Under each rotor motor of a spraying drone a speed controller sits in a round cup. This part closes the cup from below, cools the controller and carries a nozzle bar.

Datum: the cup's rim, on the motor's axis.

- Cup: 104 mm outside, 1.7 mm wall; M3 threads at (±31, ±31).
- Controller: 62 × 52 mm, bonded on the inside, giving off 28 W. The motor adds 25 W through the cup.
- Keep the controller within 30 K of the air, in the rotor's wash.
- Nozzle bar: a 49 mm flange whose face lies 10.5 mm below the rim, held by four M3 screws on the x and y axes, 20.5 mm out. The flange's hub, 25 mm across, stands 6.5 mm above that face. The bar weighs about 0.2 kg, and landings reach 3 g.
- No water may get in through the screw holes of the bar.
- 2,000 needed a year.

Heat decides this part. The nozzle bar's flange hides the middle, so the cooling surface must lie outside it: 32 radial fins between 25 mm radius and the 51.5 mm edge. They are 8.5 mm high inside and 3.5 mm at the edge. With the plate between them they make about 150 cm². Together with the cup I estimate 0.5 K/W, so 53 W gives 27 K at the fins. The controller's middle runs hotter: within 25 mm radius there are no fins, and its heat must first flow outward through the plate. With 1.5 mm throughout, that takes 8,700 W/m² × (0.025 m)² / (4 × 96 W/(m K) × 0.0015 m) = 9 K more, and the controller would reach 36 K and miss its limit by 6 K. So the plate is thickened downward within the flange's ring: to 6 mm, but out to 14 mm radius only to 3 mm, which leaves 1 mm of air above the flange's hub. This adds 14 g. The 9 K then fall to 8,700 / (4 × 96) × (0.014² / 0.003 + (0.025² − 0.014²) / 0.006) = 3.1 K, and the sum to 26.5 + 3.1 = 29.6 K. That is a thin margin on an estimate, so the controller's temperature must be measured on a milled plate before the die is cut.

Die casting in A380 makes thin fins cheaply at this number; they are 1.5 mm thick at the root and taper for release.

The fins start half a pitch off the axes. The four cover screws then fall between two fins, where about 7 mm is free for a 5.5 mm head.

A ring inside the fins gives the flange its seat, 9 mm below the 1.5 mm plate. Four bosses within it take the M3 threads. Those holes are blind, so water cannot follow the screws.

The model, in CadQuery:

```python
"""Base plate. The controller's heat sink; z = 0 on the fins' roots."""

import cadquery as cq

SIDES = (1, -1)
CLEAR = {3: 3.4, 4: 4.5, 5: 5.5, 6: 6.6}
CAN_D = 104
BASE_SCREWS = [(sx * 31, sy * 31) for sx in SIDES for sy in SIDES]
BASE_T = 1.5
HUB_R, HUB_T, RING_T = 14, 3, 6  # within the ring the plate is thicker, to lead the controller's heat out to the fins; less so over the flange's hub
FINS, FIN_T, FIN_H, FIN_TIP, FIN_RING = 32, 1.5, 9, 3.5, 25  # 150 cm2 in the rotor's wash; with the mount, 0.5 K/W for the controller's 28 W and 25 W from the stator
FLANGE_R = 20.5
FLANGE_SCREWS = [(s * FLANGE_R, 0) for s in SIDES] + [(0, s * FLANGE_R) for s in SIDES]


def turned(profile):
    """A body of revolution from (radius, height) points."""
    return cq.Workplane("XZ").polyline(profile).close().revolve(360, (0, 0, 0), (0, 1, 0))


def polar(count, body, start=0):
    return [body.rotate((0, 0, 0), (0, 0, 1), start + k * 360 / count) for k in range(count)]


tapped = True

r = CAN_D / 2 - 0.5
slope = (FIN_H - 0.5 - FIN_TIP) / (r - FIN_RING)
below = (
    cq.Workplane("XZ")
    .polyline([
        (FIN_RING - 2, 0.5 - FIN_H - 2 * slope),
        (r, -FIN_TIP),
        (r, -FIN_H - 1),
        (FIN_RING - 2, -FIN_H - 1),
    ])
    .close()
    .extrude(FIN_T, both=True)
)
fin = (
    cq.Workplane("XY")
    .center((r + FIN_RING) / 2 - 1, 0)
    .rect(r - FIN_RING, FIN_T)
    .extrude(-FIN_H, taper=1.5)
    .cut(below)
)

plate = cq.Workplane("XY").circle(r).extrude(BASE_T)
plate = plate.union(turned([(FIN_RING, 0), (FIN_RING - 0.3, -FIN_H), (FIN_RING - 1.4, -FIN_H), (FIN_RING - 1.9, 0)]))
for part in polar(FINS, fin, start=180 / FINS):
    plate = plate.union(part)
plate = plate.union(turned([(0, 1), (0, BASE_T - HUB_T), (HUB_R, BASE_T - HUB_T), (HUB_R + 0.1, BASE_T - RING_T), (FIN_RING - 0.5, BASE_T - RING_T), (FIN_RING - 0.5, 1)]))

# the flange's screw bosses, each with a rib out to the ring
boss = cq.Workplane("XY").center(FLANGE_R, 0).circle(6.6 / 2).extrude(-FIN_H, taper=2)
rib = cq.Workplane("XY").center(1.085 * FLANGE_R, 0).rect(0.17 * FLANGE_R, 5.8).extrude(-FIN_H, taper=0.6)
for part in polar(4, boss.union(rib)):
    plate = plate.union(part)

plate = plate.cut(
    cq.Workplane("XY", origin=(0, 0, -FIN_H - 1)).pushPoints(BASE_SCREWS).circle(CLEAR[3] / 2).extrude(FIN_H + BASE_T + 2)
)
if tapped:
    for d, deep in ((3, 7.5), (2.5, 8.5)):
        plate = plate.cut(
            cq.Workplane("XY", origin=(0, 0, -FIN_H)).pushPoints(FLANGE_SCREWS).circle(d / 2).extrude(deep)
        )

result = plate
```
